In a claw actuator a bronze nut travels along a Tr16 x 4 lead screw and pushes a hollow steel rod. Limit switches end the stroke. If one fails, this part must stop the nut before it leaves the thread.

- It sits on the screw's free end: a 10 mm journal 7.6 mm long, then an M8 thread. The screw ends 21.5 mm beyond the shoulder where its 16 mm thread stops.
- In normal use the nut halts about 2 mm short of that shoulder.
- The rod, 20 mm inside, slides over the screw's end and does not turn. The screw turns at 150 rpm.
- Stopping force: 3.5 kN.
- Nothing else supports the screw's free end.
- Two are needed a year.

The stop has to be larger than the 16 mm thread and smaller than the 20 mm rod. I make it 19.6 mm. Inside the chamfer that leaves the nut a ring of about 68 mm² to press on, or 51 MPa at 3.5 kN.

The same diameter gives it a second job. With 0.2 mm all round it keeps the screw's end central in the rod. There it may rub while the screw turns, so it is bronze and not steel.

It is 8 mm long, 0.4 mm more than the journal. A washer and an M8 lock nut therefore clamp the bush against the shoulder before they reach the journal's end, and enough thread is left for the nut. The M8 thread carries 3.5 kN at 96 MPa.

It is turned from bar with a reamed 10 mm bore and chamfered outer edges.

The model, in FreeCAD:

```python
"""Stop bush."""

import FreeCAD as App
import Part
from FreeCAD import Vector

LEAD_IN = 0.5  # chamfer of the outer edges
THRUST_BORE = 10
STOP_D, STOP_L = 19.6, 8  # should the switch at this end fail, the nut meets this bush about 2 mm past its usual halt


def barrel(d, z0, z1):
    """A round step on the z axis."""
    return Part.makeCylinder(d / 2, z1 - z0, Vector(0, 0, z0))


bush = barrel(STOP_D, 0, STOP_L)
bush = bush.makeChamfer(LEAD_IN, [e for e in bush.Edges if isinstance(e.Curve, Part.Circle)])
bush = bush.cut(barrel(THRUST_BORE, 0, STOP_L))

result = bush
Part.show(result)
```
